At each end of a motor's magnet rotor we want a ring from which a balancer can remove up to 40 g mm. It fits a ground shaft seat of 36.04 mm and lies against the core's end, 0.1 mm from magnets that span radii of 30.5 to 35.5 mm, so it must not draw off their flux. It turns at up to 3,000 rpm inside a 74 mm bore, with a fixed hub 7.5 mm away from the core's end at the front, and 20,000 are needed each year.

Steel beside the magnets would short their flux, so the ring is brass. C360 turns and drills cleanly, and brass tube saves boring out the middle.

The bore is 35.97 mm, 0.07 mm smaller than the seat. Heating by 150 K opens it by about 0.11 mm, enough to slip it on, and it grips as it cools.

At 70 mm across it clears the stator's bore by 2 mm all round. At 6 mm thick it leaves 1.5 mm to the fixed hub.

Eight 4 mm holes on a 56 mm circle are evenly spaced, so the new ring is in balance. The balancer opens those on the heavy side with a flat-ended cutter, 5.5 mm deep, which stops 0.5 mm short of the core; a drill's point would run into the core's sheets. One hole taken from 4 to 6 mm so removes 0.73 g at 28 mm, or 21 g mm, and three neighbours together give about 50.

Edges have 0.5 mm chamfers, which also lead the bore onto the shaft.

The part in FreeCAD (millimetres):

```python
"""Balance ring."""

import math

import FreeCAD as App
import Part
from FreeCAD import Vector

LEAD_IN = 0.5
POLES = 8
BALANCE_D, BALANCE_BORE, BALANCE_T, BALANCE_PCD, BALANCE_HOLE = 70, 35.97, 6, 56, 4


ring = Part.makeCylinder(BALANCE_D / 2, BALANCE_T)
ring = ring.cut(Part.makeCylinder(BALANCE_BORE / 2, BALANCE_T))
ring = ring.makeChamfer(LEAD_IN, [e for e in ring.Edges if isinstance(e.Curve, Part.Circle)])

holes = []
for i in range(POLES):
    angle = 2 * math.pi * i / POLES
    centre = Vector(BALANCE_PCD / 2 * math.cos(angle), BALANCE_PCD / 2 * math.sin(angle), -1)
    holes.append(Part.makeCylinder(BALANCE_HOLE / 2, BALANCE_T + 2, centre))
ring = ring.cut(holes)

result = ring
Part.show(result)
```
